- Covers the cables where they come up behind a robot's foot, on a plate that rises and falls with a lift.
- The plate's tail, with the sheet round it, is 148 mm wide and ends 296 mm behind the foot's axis.
- Fixing: M4 threads in both flanks, 140 and 270 mm behind the axis and 7 mm above the plate's underside.
- Inside: a cable clamp whose screw heads reach 43 mm above that underside. The cables leave forward into the foot, whose base plate ends 100 mm behind the axis.
- Above: the arm's shoulder swings round with the first joint, 137 mm over the same underside.
- Below: at the lift's lowest stop a cabinet's roof lies 1 mm above the same underside, with an opening 158 mm wide round the tail.
- It must come off without touching the cables. Hands may knock it.
- Quantity: 200 a year.

A lid that lifts off over fixed cables has to be open below and at the front. I fold it from one 2 mm sheet of DC01: a roof, two flanks, and a rear wall bent down from the roof. Laser and press brake need no tool of their own.

The flanks are 148 mm apart inside, so they lie on the tail and four M4 screws go straight through 4.5 mm holes. The roof's top is 59 mm above the plate's underside, which leaves 14 mm over the clamp's screws and 78 mm under the turning shoulder. The lower edge stops 2 mm above the underside. At the lift's lowest stop that leaves only 1 mm over the cabinet's roof, and the edge, which stands 2 mm proud of the tail, can crush a fingertip there. The hood can't cure this itself: for 25 mm of room its edge would have to lie 26 mm above the underside, and its screws sit at 7 mm. I therefore ask the lift's designer to raise the lowest stop by 24 mm, so that 25 mm stay free. That costs the lift 24 mm of its travel, and it must not run with the hood on before it is done.

At the front it begins 113 mm behind the axis, 13 mm short of the foot's plate, so it can be lifted out without catching. The rear corners stay unwelded: a narrow slit does no harm over cables in a dry place, and it saves a weld and its grinding. A hand that knocks the hood meets its cut edges at the front, below and at these corners. The laser leaves them sharp, so all of these are broken by 0.3 mm after it.

The model, in CadQuery:

```python
"""Hood."""

import cadquery as cq

CLEAR = {3: 3.4, 4: 4.5, 5: 5.5, 6: 6.6, 8: 9, 10: 11, 12: 13.5, 16: 18}
SEAT_Z = 1199
SEAT_THICK = 14
TAIL = 144
TAIL_END = 294
HOOD_FRONT, HOOD_TOP, HOOD_SCREWS = 112, 1258, (140, 270)
SHEET = 2
SHEET_BEND = 2.5
EDGE_BREAK = 0.3  # on the cut edges that a hand meets


def break_edges(sheet, cuts, size):
    """Chamfers both rims of every cut in a sheet."""
    return sheet.faces(cuts).edges().filter(lambda e: e.Length() > 2 * SHEET).chamfer(size)


def make_hood(edge=EDGE_BREAK):
    half, top, rear, bend = TAIL / 2 + 2 * SHEET, HOOD_TOP - SEAT_Z, TAIL_END + 2 * SHEET, SHEET + SHEET_BEND

    # the rear wall overlaps the roof, so that no broken edge is left where they join
    wall = (
        cq.Workplane("YZ", origin=(bend - half, 0, 0))
        .moveTo(rear, 2)
        .lineTo(rear, top - bend)
        .tangentArcPoint((-bend, bend))
        .lineTo(rear - 20, top)
        .lineTo(rear - 20, top - SHEET)
        .lineTo(rear - bend, top - SHEET)
        .tangentArcPoint((SHEET_BEND, -SHEET_BEND))
        .lineTo(rear - SHEET, 2)
        .close()
        .extrude(2 * (half - bend))
    )
    wall = break_edges(wall, "<X or >X or <Y or <Z", edge)

    hood = (
        cq.Workplane("XZ", origin=(0, rear - bend, 0))
        .moveTo(half, 2)
        .lineTo(half, top - bend)
        .tangentArcPoint((-bend, bend))
        .lineTo(bend - half, top)
        .tangentArcPoint((-bend, -bend))
        .lineTo(-half, 2)
        .lineTo(SHEET - half, 2)
        .lineTo(SHEET - half, top - bend)
        .tangentArcPoint((SHEET_BEND, SHEET_BEND))
        .lineTo(half - bend, top - SHEET)
        .tangentArcPoint((SHEET_BEND, -SHEET_BEND))
        .lineTo(half - SHEET, 2)
        .close()
        .extrude(rear - bend - HOOD_FRONT - 1)
    )
    hood = break_edges(hood, "<Y or >Y or <Z", edge)

    screws = (
        cq.Workplane("YZ")
        .pushPoints([(y, SEAT_THICK / 2) for y in HOOD_SCREWS])
        .circle(CLEAR[4] / 2)
        .extrude(TAIL, both=True)
    )
    return hood.union(wall).cut(screws)


result = make_hood()
```
